The cover closes a micro servo's gear room, guides its output and fixes the servo to a panel. x is from the case's middle, z from the rim, which is also the panel's face.

- Case below: 22.5 x 12 mm, with end lips 0.9 x 5.4 x 0.85 mm at x ±10.65.
- Panel: opening 23 x 12.5 mm, 2 mm screws 27.8 mm apart.
- Output, x -5.3: wheel radius 4.6, z 4.25 to 8.45; journal 4.85 mm up to z 10.7, 73 N. Its lug, radii 3.55 to 4.6 and 47° wide, reaches z 9.55 and points away from the pin at centre. Stop it 100° either way against 0.15 N m.
- Pin, x 0.3: 1 mm, ends at z 9.85, 33 N. Its gear has radius 4.46 to z 3.95, then 1.77 to z 8.6, and needs a thrust face.
- Gear at x -5.3: radius 4.75 to z 1.35.
- Four 1.2 mm thread-forming screws at x ±9.8, y ±4.55, tips at z 5.1.
- See-through blue; 1,000,000 yearly.

The output wheel sets the turret: 4.6 mm of radius, 0.2 mm of air and a 1.05 mm wall make it 11.7 mm across. A smaller boss over the pin blends into it.

I mould the cover in clear blue polycarbonate, parted at the rim. The core then forms gear room, bearing and pin seat together and keeps them in line.

A collar hanging from the roof makes the bearing 2.2 mm long, so 73 N spreads to about 7 MPa. Its lower end is the wheel's thrust face. The pin's seat has 0.01 mm of play, and three ribs tie it to the wall against the 33 N. Two more ribs, 24 degrees wide, hang in the lug's path as stops.

The tabs are 2.4 mm thick and 32.2 mm over both. Their 2.1 mm holes are slotted to the ends. In the corners, 1.0 mm pilots let the screws form their own threads, and the first 1.2 mm is opened to 1.3 mm to ease the start.

The model, in build123d:

```python
"""Top cover. z = 0 is the rim, which lies on the middle case."""

from math import cos, radians, sin
from build123d import *

CASE_L, CASE_W, CORNER_R, EDGE_R = 22.5, 12, 0.5, 0.3
BOTTOM_H, MIDDLE_H, TOP_H, TURRET_H = 5.7, 10.3, 6.7, 4
WALL, DRAFT, INSIDE_R = 1.05, 0.5, 0.27
SEAM_Z = BOTTOM_H + MIDDLE_H
DECK_SUNK = 1.1  # below the middle case's upper rim
DECK_Z = SEAM_Z - DECK_SUNK
TURRET_R, PIN_BOSS_R, TURRET_BLEND = 5.85, 3, 1.2
TAB_SPAN, TAB_T, TAB_PITCH, TAB_HOLE, TAB_SLOT = 32.2, 2.4, 27.8, 2.1, 1.3  # the usual mount of a 9 g servo, for 2 mm screws
SCREW_X = 9.8
SCREW_Y = 4.55
HEAD_SEAT = 1.1
POST_R = 1.5
CASE_SCREW_D, CASE_SCREW_L, SCREW_HOLE, SCREW_PILOT = 1.2, 20, 1.3, 1.0
LIP_H, LIP_T, LIP_L, LIP_PLAY, LIP_LEAD = 0.85, 0.9, 5.4, 0.02, 10  # lips that locate the top cover, with their lead-in angle
CORNERS = [(sx * SCREW_X, sy * SCREW_Y) for sx in (-1, 1) for sy in (-1, 1)]
OUTPUT_X = -5.3
CENTRES, MOTOR_CENTRES = 5.6, 5.3  # from the gear pin to the output and to the motor
PIN_X = OUTPUT_X + CENTRES
TRAVEL, OVERTRAVEL = 90, 10  # each way from centre; the lug meets its rib beyond the commanded end
SWELL = 0.04  # the first pair is nylon: it is moulded for centres this much shorter, and grows into them in room air
MESHES = [(9, 47, 20, 0.7, 0.7, 1.25, MOTOR_CENTRES - SWELL), (9, 41, 22.5, 0.4, 0.85, 1.1, CENTRES),
          (8, 26, 22.5, 0.6, 0.8, 1.15, CENTRES), (7, 23, 25, 0.45, 0.8, 1.1, CENTRES)]
WIDTHS = [0.8, 1.1, 2.3, 4.2]  # of the wheels
LEAD_IN = 0.2  # of the small bores
JOURNAL_PLAY = 0.06
SNUG = 0.01
FLOAT, WHEEL_GAP = 0.05, 0.3  # between faces that bear on each other, and between wheels that pass
PIN_D = 1
PIN_SEAT_R = 1.2
PIN_SKIN = 0.6
GEAR1_SEAT = 0.2
GEAR1_Z = DECK_Z + GEAR1_SEAT + FLOAT
GEAR2_Z = GEAR1_Z + WIDTHS[0] + WHEEL_GAP
GEAR3_Z = GEAR2_Z + WIDTHS[1] + WHEEL_GAP
OUTPUT_Z = GEAR3_Z + WIDTHS[2] + WHEEL_GAP
COLLAR_Z = OUTPUT_Z + WIDTHS[3] + FLOAT  # the output's bearing hangs down to here
RIBS_Z = COLLAR_Z + 3 * FLOAT  # and the stop ribs and the pin's upper seat to here
JOURNAL_D = 4.85
COLLAR_R = 3.45
LUG_ANGLE = 3 * 360 / MESHES[3][1]
RIB_ANGLE = 24
UP = (Align.CENTER, Align.CENTER, Align.MIN)


def polar(r, angle):
    return r * cos(angle), r * sin(angle)


def sector(inner, outer, start, angle):
    with BuildSketch(mode=Mode.PRIVATE) as outline:
        Polygon((0, 0), polar(2 * outer, radians(start)), polar(2 * outer, radians(start + angle)), align=None)
        Circle(outer, mode=Mode.INTERSECT)
        Circle(inner, mode=Mode.SUBTRACT)
    return outline.sketch


def corner_blocks(radius):
    """The case's four corners, from that radius inside each screw outward."""
    with BuildSketch(mode=Mode.PRIVATE) as outline:
        with GridLocations(2 * (SCREW_X + 3 - radius), 2 * (SCREW_Y + 3 - radius), 2, 2):
            RectangleRounded(6, 6, radius)
    return outline.sketch


def room(post_r=POST_R, wall=WALL):
    """The inside of each case part at its rim: the walls, and a post in each corner."""
    with BuildSketch(mode=Mode.PRIVATE) as outline:
        Rectangle(CASE_L - 2 * wall, CASE_W - 2 * wall)
        add(corner_blocks(post_r), mode=Mode.SUBTRACT)
    return outline.sketch


def drafted(outline, height):
    """A room on z = 0: its walls lean in by the draft, and meet each other and the ceiling in a radius."""
    with BuildPart(mode=Mode.PRIVATE) as prism:
        extrude(outline, amount=height)
        draft(prism.faces().filter_by(Axis.Z, reverse=True), Plane.XY, DRAFT)
        fillet(prism.edges().filter_by(lambda edge: edge.center().Z > 0.1), INSIDE_R)
    return prism.part


def turret(inset=0.0):
    """The turret over the output, and the boss over the gear pin."""
    with BuildSketch(mode=Mode.PRIVATE) as outline:
        with Locations((OUTPUT_X, 0)):
            Circle(TURRET_R - inset)
        with Locations((PIN_X, 0)):
            Circle(PIN_BOSS_R - inset)
        fillet(outline.vertices().filter_by(lambda v: abs(v.Y) > 0.1), TURRET_BLEND + inset)
    return outline.sketch


def lips(play=0.0):
    """On the middle case's end walls; with play, their pockets in the top cover, which open into the gear room."""
    inward = WALL if play else 0
    with BuildSketch(mode=Mode.PRIVATE) as outline:
        with GridLocations(CASE_L - 2 * WALL + LIP_T + play - inward, 0, 2, 1):
            RectangleRounded(LIP_T + play + inward, LIP_L + 2 * play, 0.3)
    return outline.sketch


roof = TOP_H + TURRET_H
with BuildPart() as cover:
    with BuildSketch():
        RectangleRounded(CASE_L, CASE_W, CORNER_R)
    extrude(amount=TOP_H, taper=DRAFT)
    fillet(cover.edges().group_by(Axis.Z)[-1], EDGE_R)
    with BuildSketch():
        RectangleRounded(TAB_SPAN, CASE_W, CORNER_R)
    extrude(amount=TAB_T, taper=DRAFT)
    with BuildSketch(Plane.XY.offset(TOP_H - 0.5)):
        add(turret())
    extrude(amount=TURRET_H + 0.5, taper=DRAFT)
    fillet(cover.edges().group_by(Axis.Z)[-1], EDGE_R)
    # Mounting holes, slotted to the ends
    with BuildSketch():
        with GridLocations(TAB_PITCH, 0, 2, 1):
            Circle(TAB_HOLE / 2)
        with GridLocations(TAB_SPAN, 0, 2, 1):
            Rectangle(TAB_SPAN - TAB_PITCH, TAB_SLOT)
    extrude(amount=TAB_T, mode=Mode.SUBTRACT)
    # Gear room
    add(drafted(room(), TOP_H - WALL), mode=Mode.SUBTRACT)
    with BuildSketch(Plane.XY.offset(TOP_H - WALL - 0.5)):
        add(turret(WALL))
    extrude(amount=TURRET_H + 0.5, taper=DRAFT, mode=Mode.SUBTRACT)
    fillet(cover.edges().filter_by_position(Axis.Z, roof - WALL - 0.01, roof - WALL + 0.01), INSIDE_R)
    extrude(lips(LIP_PLAY), amount=LIP_H + 0.1, taper=LIP_LEAD, mode=Mode.SUBTRACT)
    # Stop ribs and the pin's upper seat hang from the roof; three ribs tie the seat to the wall
    seat, collar = RIBS_Z - SEAM_Z, COLLAR_Z - SEAM_Z
    stop = 180 - TRAVEL - OVERTRAVEL - LUG_ANGLE / 2
    with BuildSketch(Plane.XY.offset(seat)):
        with Locations((OUTPUT_X, 0)):
            add([sector(COLLAR_R - 0.2, TURRET_R - WALL / 2, start, RIB_ANGLE) for start in (stop - RIB_ANGLE, -stop)])
        with Locations((PIN_X, 0)):
            Circle(PIN_SEAT_R)
            with PolarLocations(0, 3, -90, 270):
                Rectangle(PIN_BOSS_R - WALL / 2, WALL, align=(Align.MIN, Align.CENTER))
    extrude(amount=roof - WALL - seat)
    with Locations((PIN_X, 0, seat)):
        Cylinder((PIN_D + SNUG) / 2, roof - PIN_SKIN - seat, align=UP, mode=Mode.SUBTRACT)
        Cone(PIN_D / 2 + LEAD_IN / 2, PIN_D / 2, LEAD_IN / 2, align=UP, mode=Mode.SUBTRACT)
    # The output's bearing: a collar under the roof, whose end is the wheel's thrust face
    with Locations((OUTPUT_X, 0, collar)):
        Cylinder(COLLAR_R, roof - WALL - collar, align=UP)
        Cylinder((JOURNAL_D + JOURNAL_PLAY) / 2, roof - collar, align=UP, mode=Mode.SUBTRACT)
        Cone(JOURNAL_D / 2 + LEAD_IN, JOURNAL_D / 2, LEAD_IN, align=UP, mode=Mode.SUBTRACT)
    # Pilot holes of the case screws, eased at the mouth
    with Locations(CORNERS):
        Cylinder(SCREW_PILOT / 2, HEAD_SEAT + CASE_SCREW_L + 0.55 - SEAM_Z, align=UP, mode=Mode.SUBTRACT)
        Cylinder(SCREW_HOLE / 2, CASE_SCREW_D, align=UP, mode=Mode.SUBTRACT)

result = cover.part
```
